In a 63 A, 415 V switch, two copper bars on a rotor leave a fixed blade and draw an arc. Four plates beside each break must attract the arc, split it and cool it until the current passes zero.

Distances y are from the rotor's axis, heights z from the mounting face.

- The bar ends sweep a radius of 20 mm, between z 20.7 and 28.5, and pass through the plates' plane.
- Each plate is pressed into a slot of a plastic holder: 0.96 mm wide, y 22.5 to 25, z 17.5 to 32. Slots are 2.5 mm apart.
- A rib of the lid hangs down to z 31 between y 21.1 and 22.4. No plate may creep into the bars' way.
- Room: y from 11 mm, z from 15 to 33.
- Hot gas, sparks and indoor air.
- 1,280,000 a year.

The arc has to be drawn in by magnetism, so the plate is mild steel, DC01. At 1.28 million a year it is a flat blank from a die, tumbled and plated with 5 µm of zinc.

It is 1 mm thick, which gives 0.04 mm of interference in the slot and leaves 1.5 mm of air between plates. A notch lets the bars through. It runs to y 21, 1 mm beyond their sweep, and from z 20.5 to 28.8, which clears them by 0.2 and 0.3 mm. The two legs beside it reach in to y 14, so steel stands on both sides of the arc's path.

At the back an ear rises to z 32, behind the lid's rib and 1 mm above its lower edge. If the press fit loosens, the ear meets the rib before the plate can reach the bars. Corners are rounded to 0.5 mm. At the foot of the ear that is too much: the lower edge of the lid's rib, 0.1 mm from the ear and 0.2 mm above the leg, already touches the curve, and a small error in the moulding makes them clash. Before the die is made, this one radius must come down to 0.2 mm, which leaves the rib 0.1 mm of air. The model below still has 0.5 mm there.

CAD program (FreeCAD, mm):

```python
"""Arc plate."""

import FreeCAD as App
import Part
from FreeCAD import Vector

BLADE_Z = 23
BLADE_T = 3
BAR_L = 40
BAR_T = 2
BAR_LIFT = 0.6
REAR_BAR_Z, FRONT_BAR_Z = BLADE_Z - BAR_T + BAR_LIFT, BLADE_Z + BLADE_T
ARC_Y = (14, 25)
ARC_Z = (17.5, 30.8)
ARC_EAR_Z = 32
ARC_T = 1
HOLDER_Y = 22.5

(near, far), (back, front), notch, ear = ARC_Y, ARC_Z, BAR_L / 2 + 1, ARC_EAR_Z
low, high = REAR_BAR_Z - 1.1, FRONT_BAR_Z + BAR_T + 0.8
corners = [(near, back), (far, back), (far, ear), (HOLDER_Y, ear), (HOLDER_Y, front), (near, front), (near, high), (notch, high), (notch, low),
           (near, low)]
points = [Vector(-ARC_T / 2, y, z) for y, z in corners]
plate = Part.Face(Part.makePolygon(points + points[:1])).extrude(Vector(ARC_T, 0, 0))
plate = plate.makeFillet(0.5, [e for e in plate.Edges if e.BoundBox.XLength > ARC_T / 2])

result = plate
Part.show(result)
```
